At each corner of a robot's base, a bent rubber sensing edge must feel a touch. It needs something firm behind it. This is the carrier for one hand of corner.

Datum: the sharp corner where side wall and end wall would meet, at the underside of a 3 mm aluminium tray. x runs outward across the robot, y outward along it.
- The side wall runs along y. The end wall swings outward by 11° toward the robot's middle. The real corner has a 16 mm radius. The tray's rim is cut to this outline at the corner. A plastic shell stands on the same outline, just above the tray.
- M4 nuts in the tray at (-14, -32) and (-14, -12) take screws from below.
- Straight sensing edges end at y = -41 and x = -45.
- The bent edge is 10.5 mm deep and 14 mm high. Its face may stand 18 mm outside the wall.
- A 5 mm hole in the end wall, 19 mm above the datum and 30 mm in from the corner, must be hidden.
- Push on the edge: 500 N. Outdoors. 300 a year.

The carrier has to follow a rounded corner that isn't square, and 300 a year don't repay a mould. Printed nylon powder gives the shape without a tool, is tough, and can be dyed black.

It is an angle in section. A 3 mm floor lies under the tray and takes the two screws in 5.5 mm holes, whose play lets the fitter line the piece up with the straight edges. A wall 5.2 mm thick rises outside the shell, 0.3 mm clear of it. The sensing edge is bonded to the wall's lower 14 mm and then stands 16 mm out.

A blow presses the wall across that small gap onto the tray's rim, which lies at the edge's own height. The aluminium takes the 500 N, not the screws or the thin shell. The wall goes on up to 30 mm above the tray's underside and so covers the hole. Both ends stop 1 mm short of the straight edges.

The model, in CadQuery:

```python
"""Bumper corner.

The origin is on the floor under the robot's middle. The brief's datum lies at (290, 349, 103), with the axes the same way.
"""

import cadquery as cq

PLATE = 3
CLEAR = {3: 3.4, 4: 4.5, 5: 5.5, 6: 6.6, 8: 9}  # ISO 273 clearance holes
FLOOR_Z = 106
BELLY_Z = FLOOR_Z - PLATE
BASE_HALF = 290
BASE_CORNER = 349
BASE_BOW = 380
BASE_TOP = 340
CREASE_X = 130  # each end is flat between two creases and swept back beside them
BASE_R = 16
RIM_GAP = 0.3
BLOCK_FROM = (246, 309)
BLOCK_WALL = 5.5
BLOCK_LEVELS = (100, 114, 133)
BLOCK_SCREWS = [(276, 317), (276, 337)]


def two(x, y):
    return [(x, y), (-x, y)]


def base_prism(outset, z, height):
    """Straight sides, and ends of three facets."""
    end = [(BASE_HALF, BASE_CORNER), *two(CREASE_X, BASE_BOW), (-BASE_HALF, BASE_CORNER)]
    return (
        cq.Workplane("XY", origin=(0, 0, z))
        .polyline(end + [(-x, -y) for x, y in end])
        .close()
        .offset2D(outset, "intersection")
        .extrude(height)
        .edges("|Z and >X")
        .fillet(BASE_R + outset)
    )


def make_bumper_corner():
    low, _, top = BLOCK_LEVELS
    corner = cq.Workplane("XY", origin=(*BLOCK_FROM, 0)).box(BASE_HALF, BASE_HALF, BASE_TOP, centered=False)
    screws = (
        cq.Workplane("XY", origin=(0, 0, low))
        .pushPoints(BLOCK_SCREWS)
        .circle(CLEAR[5] / 2)
        .extrude(FLOOR_Z - low)
    )
    return (
        base_prism(BLOCK_WALL, low, top - low)  # carries the corner's safety edge
        .intersect(corner)
        .cut(base_prism(RIM_GAP, BELLY_Z, top))  # room for the tray and the shell
        .cut(screws)
    )


result = make_bumper_corner()
```
